- Holds the pan motor of a camera gimbal in the gimbal's plastic body.
- Datum: motor axis; z = 0 at the gap below the turning rotor.
- Motor: a 50.55 mm flange whose back rests at z = −10.5, with four M3 threads on a 22 mm radius. Screws come from below. A 35 mm circuit board hangs under it.
- Body: two halves clamp round 49 mm between z = −26 and −16. Below that there is room 54 mm across, down to z = −31, with a flat rib at x = 25.05 against turning. Above the clamp the body also rises beside the housing, and leaves 58.6 mm across up to z = −8 and 62.8 mm from there up.
- Latch: a slide 9 mm wide on a face at x = 28.5, with its M3 screw at z = −13.5. Its 5 mm nose passes inward just below z = 0 to lock the rotor.
- Load: 5.7 N·m tipping, 1 N·m about the axis.
- Dry use. 200 yearly.

Nearly everything here is round about the motor axis, so the housing is turned from 6061 from both ends. The latch's seat and one flat are then milled, and the whole is anodised.

The motor drops into a 50.6 mm bore and rests on a ledge. Below it a 37 mm bore leaves room for the board and its plugs.

Outside, a 49 mm neck lies between a 58 mm shoulder and a 53 mm foot. The body's halves close into that groove, so the motor cannot lift out even if the clamp slackens. A flat on the foot, 25 mm from the axis, meets the body's rib and takes the motor's torque.

The four countersunk screws run lengthwise through the neck's 6 mm wall. They leave 0.8 mm outside and 1.8 mm inside. At the mouth of each countersink only 0.14 mm is left to the bore, a thin edge that I accept. The tipping load stresses the neck by only about 1 MPa.

The part in build123d (millimetres):

```python
"""Pan housing."""

import math
from functools import cache
from build123d import *

TRIPOD = 6.35  # 1/4-20 UNC
PITCH = {2: 0.4, 2.5: 0.45, 3: 0.5, 4: 0.7, 5: 0.8, 6: 1, TRIPOD: 1.27}
MOTOR_BORE = 50.6
CHAMBER_D = 37
MOTOR_GAP = 0.4
FLANGE_BACK = -10.5
HOUSING_SCREW_R = 22
LATCH_W = 5
PAN_LATCH_X = 28.5
PAN_LATCH_W = 9
PAN_LATCH_SCREW_Z = -13.5
PAN_Z = 168
COLLAR_D = 58
COLLAR_TOP = 152
NECK_D, NECK_LOW, FOOT_D, FOOT_LOW, FOOT_FLAT = 49, 142, 53, 137.5, 25  # the pan housing inside the collar
ADD = Mode.ADD
CUT = Mode.SUBTRACT
X = Vector(1, 0, 0)
Z = Vector(0, 0, 1)


def polar(r, angle):
    return r * math.cos(math.radians(angle)), r * math.sin(math.radians(angle))


def block(xs, ys, zs, mode=ADD):
    with Locations(tuple(sum(span) / 2 for span in (xs, ys, zs))):
        Box(*(abs(b - a) for a, b in (xs, ys, zs)), mode=mode)


def rod(d, at, way, length, mode=ADD):
    add(Solid.make_cylinder(d / 2, length, Plane(at, z_dir=way)), mode=mode)


def tap_drill(d):
    return round((d - PITCH[d]) * 20) / 20


def tapped(d, at, way, depth):
    """A blind thread, with its tap drill running on for two pitches."""
    rod(d, at, way, depth, CUT)
    rod(tap_drill(d), at, way, depth + 2 * PITCH[d], CUT)


def sunk(d, at, way, depth):
    """A clearance hole with the countersink of an ISO 10642 head."""
    rod(d + 0.4, at, way, depth, CUT)
    add(Solid.make_cone(1.12 * d, d / 2, 0.62 * d, Plane(at, z_dir=way)), mode=CUT)


def broken(points):
    """A closed outline in which a point's third number is the chamfer at that corner."""
    out = []
    for before, point, after in zip(points[-1:] + points[:-1], points, points[1:] + points[:1]):
        for other in (before, after) if len(point) > 2 else ():
            share = point[2] / math.dist(point[:2], other[:2])
            out.append(tuple(p + (o - p) * share for p, o in zip(point[:2], other[:2])))
        out += [point] * (len(point) == 2)
    return out


def outline(points, plane=Plane.XY):
    """A sketch through the points; a point's third number is the radius of that corner."""
    with BuildSketch(plane) as sketch:
        with BuildLine():
            Polyline(*[p[:2] for p in points], close=True)
        make_face()
        for x, y, radius in (p for p in points if len(p) > 2):
            fillet(sketch.vertices().sort_by_distance((x, y, 0))[0], radius)
    return sketch.sketch


def turned(profile, mode=ADD):
    """Revolves (radius, z, chamfer) points about z."""
    revolve(outline(broken(profile), Plane.XZ), Axis.Z, mode=mode)


HOUSING_SCREWS = [polar(HOUSING_SCREW_R, 45 + 90 * k) for k in range(4)]
CHAMBER = [(MOTOR_BORE / 2, -MOTOR_GAP), (MOTOR_BORE / 2, FLANGE_BACK), (CHAMBER_D / 2, FLANGE_BACK)]
PAN_HOUSING = [*CHAMBER, (CHAMBER_D / 2, FOOT_LOW - PAN_Z), (FOOT_D / 2, FOOT_LOW - PAN_Z, 0.5), (FOOT_D / 2, NECK_LOW - PAN_Z), (NECK_D / 2, NECK_LOW - PAN_Z), (NECK_D / 2, COLLAR_TOP - PAN_Z),
               (COLLAR_D / 2, COLLAR_TOP - PAN_Z, 0.3), (COLLAR_D / 2, -7), (31, -6), (31, -3.5), (27.5, -MOTOR_GAP)]
PAN_NOSE = (-5, -0.2)


@cache
def make_pan_housing():
    """The body's collar closes round its neck, between shoulder and foot; the foot's flat keeps it from turning."""
    with BuildPart() as housing:
        turned(PAN_HOUSING)
        block((FOOT_FLAT, FOOT_D), (-FOOT_D, FOOT_D), (FOOT_LOW - PAN_Z, NECK_LOW - PAN_Z), CUT)
        for x, y in HOUSING_SCREWS:
            sunk(3, (x, y, FOOT_LOW - PAN_Z), Z, FLANGE_BACK + PAN_Z - FOOT_LOW)
        block((PAN_LATCH_X, COLLAR_D), (-PAN_LATCH_W / 2 - 0.05, PAN_LATCH_W / 2 + 0.05), (COLLAR_TOP - PAN_Z, 0), CUT)  # seat of the latch
        block((CHAMBER_D / 2, COLLAR_D), (-LATCH_W / 2 - 0.05, LATCH_W / 2 + 0.05), (PAN_NOSE[0] - 0.2, 0), CUT)
        tapped(3, (PAN_LATCH_X, 0, PAN_LATCH_SCREW_Z), -X, 6)
    return housing.part


result = make_pan_housing()
```
